- Caps one end of one stator tooth, so that a coil can be wound round it without touching steel. The same piece serves both ends of the core.
- Datum: the core's end face, and the tooth's centre line measured from the motor's axis.
- Tooth: one of 12, 7.5 mm wide, flanks from 27.7 to 39.8 mm. Inside 27.7 mm its tip spreads to 11.4 mm wide at 26.2 mm, which leaves a 2.6 mm mouth between two tips. It has a hole 3.7 × 1.7 mm, long side radial, centred at 39.6 mm.
- Slot liners of 0.25 mm film stand 3 mm out of the core along both flanks, the slot's floor and the first 2.2 mm of the tip's back.
- Coil: 43 turns of two 0.6 mm copper wires, pulled tight, between 28 and 39.5 mm. The needle that lays them needs a lane 2.2 mm wide, midway between two teeth.
- A wiring board rests 11 mm above the end face, at the rear.
- Keep outside the 52 mm rotor bore and inside an 86.5 mm housing bore.
- Hot winding, potted in epoxy. 240,000 a year.

The wire pulls on this piece while it is wound and heats it ever after, so I mould it in PPS with 40% glass.

A saddle bridges the tooth, 4.8 mm high, with 1.75 mm radii where the wire turns. It is 7.4 mm wide, a little narrower than the tooth, so it slips between the two liners and they lap its sides. I core it from below to a 1.6 mm wall, so that most of it won't sink. The hollow stops short of the peg, where a lump 4.1 mm thick stays between it and the outer cheek's back. That may sink a little, which harms neither the wire's seat nor the board's.

Two cheeks keep the coil in place. The inner one is 8.5 mm high and lies on the tooth's tip. The outer one is 18.8 mm wide and 11 mm high, so its top also carries the board. Both taper by 1 degree for the mould.

A peg 2.5 mm long goes into the tooth's hole. Being oblong, it stops the piece from turning as well as sliding.

The model, in build123d:

```python
"""Tooth insulator."""

from math import cos, pi, radians, sin, tan
from build123d import *

STATOR_BORE = 52
SLOTS = 12
SLOT_ANGLE = 360 / SLOTS
TOOTH_W = 7.5
TOOTH_ROOT = 27.7
SLOT_FLOOR = 39.8
SLOT_MOUTH, MOUTH_END = 2.6, 26.8
PEG_AT = 39.6
PEG_L = 3.6
PEG_W = 1.6
PEG_H = 2.5
LINER_PLAY = 0.05
SADDLE_H, SADDLE_R, SADDLE_WALL, CHEEK_DRAFT = 4.8, 1.75, 1.6, 1
INNER_CHEEK_W, INNER_CHEEK_H, OUTER_CHEEK_W, CHEEK_H, CHEEK_T = 9.8, 8.5, 18.8, 11, 1.8


def polar(radius, angle):
    return radius * cos(radians(angle)), radius * sin(radians(angle))


def turned_by(point, angle):
    c, s = polar(1, angle)
    return point[0] * c - point[1] * s, point[0] * s + point[1] * c


def slope(angle, run):
    return run * tan(radians(angle))


def outline(corners, plane=Plane.XY):
    """A face through corners, each (u, v) or (u, v, radius)."""
    edges, spans = [], []
    for k, (u, v, *radius) in enumerate(corners):
        here = Vector(u, v)
        back, ahead = ((Vector(*c[:2]) - here).normalized() for c in (corners[k - 1], corners[(k + 1) % len(corners)]))
        half = radians(back.get_angle(ahead)) / 2
        cut = radius[0] / tan(half) if radius else 0
        spans.append((here + back * cut, here + (back + ahead).normalized() * cut * tan(pi / 4 - half / 2) if cut else None, here + ahead * cut))
    for (_, _, last), (start, middle, end) in zip(spans[-1:] + spans, spans):
        edges.append(Edge.make_line(last, start))
        if middle is not None:
            edges.append(Edge.make_three_point_arc(start, middle, end))
    face = Face(Wire(edges))
    return plane * (face if face.normal_at().Z > 0 else -face)


def inner_cheek_corners():
    """The inner cheek lies on the tooth's tip, just inside the liners' lips."""
    lip_x, lip_y = turned_by((SLOT_MOUTH / 2, MOUTH_END), SLOT_ANGLE / 2)
    root, side, bore = TOOTH_W / 2 - LINER_PLAY, INNER_CHEEK_W / 2, STATOR_BORE / 2
    edge = TOOTH_ROOT + (lip_y - TOOTH_ROOT) * (side - root) / (-lip_x - TOOTH_W / 2)
    half = [(1.5, bore), (side, bore - 0.45), (side, edge), (root, TOOTH_ROOT)]
    return half + [(-x, y) for x, y in reversed(half)]


def insulator_body(angle):
    """A saddle just narrower than the tooth, which stands between the liners' ends, and a cheek at each end of it."""
    side, lean = TOOTH_W / 2 - LINER_PLAY, slope(angle, SADDLE_H)
    saddle = outline([(-side, 0), (side, 0), (side - lean, SADDLE_H, SADDLE_R), (lean - side, SADDLE_H, SADDLE_R)], Plane.XZ.offset(0.5 - TOOTH_ROOT))
    with BuildPart() as body:
        extrude(saddle, SLOT_FLOOR - TOOTH_ROOT + 1, dir=(0, 1, 0))
        extrude(outline(inner_cheek_corners()), INNER_CHEEK_H, taper=angle)
        with BuildSketch(), Locations((0, SLOT_FLOOR + CHEEK_T / 2)):
            Rectangle(OUTER_CHEEK_W, CHEEK_T)
        extrude(amount=CHEEK_H, taper=angle)
    return body.part


start, end = TOOTH_ROOT + 0.5, PEG_AT - PEG_L / 2 - 0.3
with BuildPart() as insulator:
    add(insulator_body(CHEEK_DRAFT))
    with BuildSketch(), Locations((0, (start + end) / 2)):
        RectangleRounded(TOOTH_W - 2 * SADDLE_WALL, end - start, 1)
    extrude(amount=SADDLE_H - SADDLE_WALL, taper=2 * CHEEK_DRAFT, mode=Mode.SUBTRACT)
    with BuildSketch(), Locations((0, PEG_AT)):
        SlotOverall(PEG_L, PEG_W, rotation=90)
    extrude(amount=-PEG_H)
    chamfer(insulator.edges().group_by(Axis.Z)[0], 0.3)

result = insulator.part
```
